- A prosthetic wrist turns by hand on a fixed flange. One of these washers lies on each side of the flange and keeps metal off metal.
- Flange: 38 mm across, 3.2 mm thick. It has 24 notches, 2 mm wide, that reach in to 15.8 mm from the axis.
- Behind the flange is a 30 mm neck, 2.2 mm long, then a 53 mm shoulder in one piece with it. The washer there has a 0.5 mm gap to fill, between the flange and the lip of the turning collar, which closes round the neck in two halves. The lip's flat face starts 15.65 mm from the axis.
- In front, the gap is 0.6 mm, round a 30 mm step.
- A lock tooth enters the notches. Farther out than 17.9 mm from the axis it is wider than the flange, so the washers must stay inside that radius.
- Load: 294 N of pull and 55 N from the wrist's spring on the rear washer, and about 9 N m of tilt shared by both. Slow turning, greased.
- 2,000 a year.

The rear washer is the difficult one: its neck is shut in between a 38 mm flange and a 53 mm shoulder. A closed ring can't reach it, so the washer has a 1 mm slit and is sprung open over the flange. Opening a 2.3 mm wide ring that far strains its edges by about 1.3%, which acetal stands. Acetal also slides well on aluminium.

The bore is 30.4 mm, to turn freely on the neck. The outside is 35 mm, 0.4 mm inside the tooth's limit all round. Between the collar's lip and the notched flange, some 120 mm² of the rear washer is squeezed, so pull and spring make 349 / 120 = 2.9 N/mm². The tilt adds up to 9,000 / (120 × 16.6 / 2) = 9.0 N/mm² at one edge. Acetal bears these 12 N/mm², and gives by less than 1%.

The thickness is 0.5 mm, from the rear gap, and the same washer serves in front. A flat ring with one slit is simply laser-cut from sheet.

CAD program (FreeCAD, mm):

```python
"""Thrust washer. One lies on each side of the wrist's fixed flange, and the two bear the hand's tilting moment. Split, so that it opens over the flange."""

import FreeCAD as App
import Part
from FreeCAD import Vector

NECK_D = 30
THRUST_D = 35
THRUST_T = 0.5


def make_ring(bore, outside, thickness):
    washer = Part.makeCylinder(outside / 2, thickness)
    return washer.cut(Part.makeCylinder(bore / 2, thickness))


washer = make_ring(NECK_D + 0.4, THRUST_D, THRUST_T)
washer = washer.cut(Part.makeBox(10, 1, 2, Vector(NECK_D / 2 - 5, -0.5, -1)))

result = washer
Part.show(result)
```
